This member runs along a small electric cart's lower edge, one on each side, 20 a year. Measured from its front end, 25 mm square posts stand on it at 12.5, 286 and 878.5 mm, and 25 mm cross members meet its inner face at 12.5, 538.5, 698.5 and 878.5 mm. Those at 538.5 and 698.5 mm carry the two batteries, about 33 kg with their tray and clamp, shared evenly between both sides. A 1.5 mm front panel, welded to the posts, covers the front end. A castor's plate lies under the first 118 mm and pushes up with about 300 N, centred at 56 mm. A removable sheet skirt lies on the outer face, with 4.8 mm holes at 12.5, 272.9, 533.3 and 793.7 mm along its mid-height. A drive wheel's tyre begins at 908 mm and must come out sideways. The place is wet with road spray.

Every post and cross member is 25 mm wide and is joined for good, so I use 25 × 25 × 2 mm S235 tube, sawn square and welded in. The castor's 300 N between the posts at 12.5 and 286 mm bends it with 11 N m, about 9 MPa. The batteries bend it more: about 81 N from each of their two cross members, between the posts at 286 and 878.5 mm, makes 18 N m, about 15 MPa. Stiffness and easy welding decide the wall, not strength.

The length is 891 mm, flush with the rear face of the last cross member. That leaves 17 mm to the tyre and an open side for the wheel. Four 3.3 mm pilots in the outer wall take 4.2 mm tapping screws through the skirt's holes. The rear end stays open after welding, so the tube needs no vent hole; a ribbed plug closes it after coating. Powder coat protects the outside along with the welded frame. Inside, the steel stays bare, and spray creeps in behind the front panel, which isn't sealed to it; without a drain, the plug would keep it there. So a 5 mm hole lets it out through the underside, 874 mm from the front end and 3.5 mm clear of the plug, which reaches 11 mm in. It is drilled right through, top and bottom, so one part still serves both sides; the upper hole opens into the last post's foot, and drains that post too.

The part in CadQuery (millimetres):

```python
"""Bottom rail, drawn upright: z runs rearward from its front end, and x points outward, to the skirt."""

import cadquery as cq

PILOT_42 = 3.3
DRAIN = 5
CART_L = 1330
SKIN = 1.5
TUBE, TUBE_WALL, BORE_R = 25, 2, 1
RAIL_L = CART_L - 2 * SKIN
NOSE_Y, TAIL_Y = SKIN + TUBE / 2, CART_L - SKIN - TUBE / 2
SKIRT_SCREWS = 6
SKIRT_PITCH = (TAIL_Y - NOSE_Y) / (SKIRT_SCREWS - 1)
SKIRT_ROW = [(k - (SKIRT_SCREWS - 1) / 2) * SKIRT_PITCH for k in range(SKIRT_SCREWS)]
DRIVE_RAIL_Y = 880
BOTTOM_RAIL_L = DRIVE_RAIL_Y + TUBE / 2 - SKIN  # it ends at the wheel bay, so that a wheel comes off sideways
DRAIN_AT = 17  # from the rear end: ahead of the plug, and inside the last post's bore

SKIRT_PILOTS = [(0, RAIL_L / 2 + y) for y in SKIRT_ROW]

bore = (
    cq.Workplane("XY")
    .rect(TUBE - 2 * TUBE_WALL, TUBE - 2 * TUBE_WALL)
    .extrude(BOTTOM_RAIL_L)
    .edges("|Z")
    .fillet(BORE_R)
)

result = (
    cq.Workplane("XY")
    .rect(TUBE, TUBE)
    .extrude(BOTTOM_RAIL_L)
    .edges("|Z")
    .fillet(BORE_R + TUBE_WALL)
    .cut(bore)
    .copyWorkplane(cq.Workplane("YZ", origin=(TUBE / 2, 0, 0)))
    .pushPoints(SKIRT_PILOTS[:4])
    .circle(PILOT_42 / 2)
    .cutBlind(-TUBE_WALL)
    # The drain goes through top and bottom, so that the rail fits either side
    .copyWorkplane(cq.Workplane("XZ", origin=(0, TUBE / 2, 0)))
    .pushPoints([(0, BOTTOM_RAIL_L - DRAIN_AT)])
    .circle(DRAIN / 2)
    .cutBlind(TUBE)
)
```
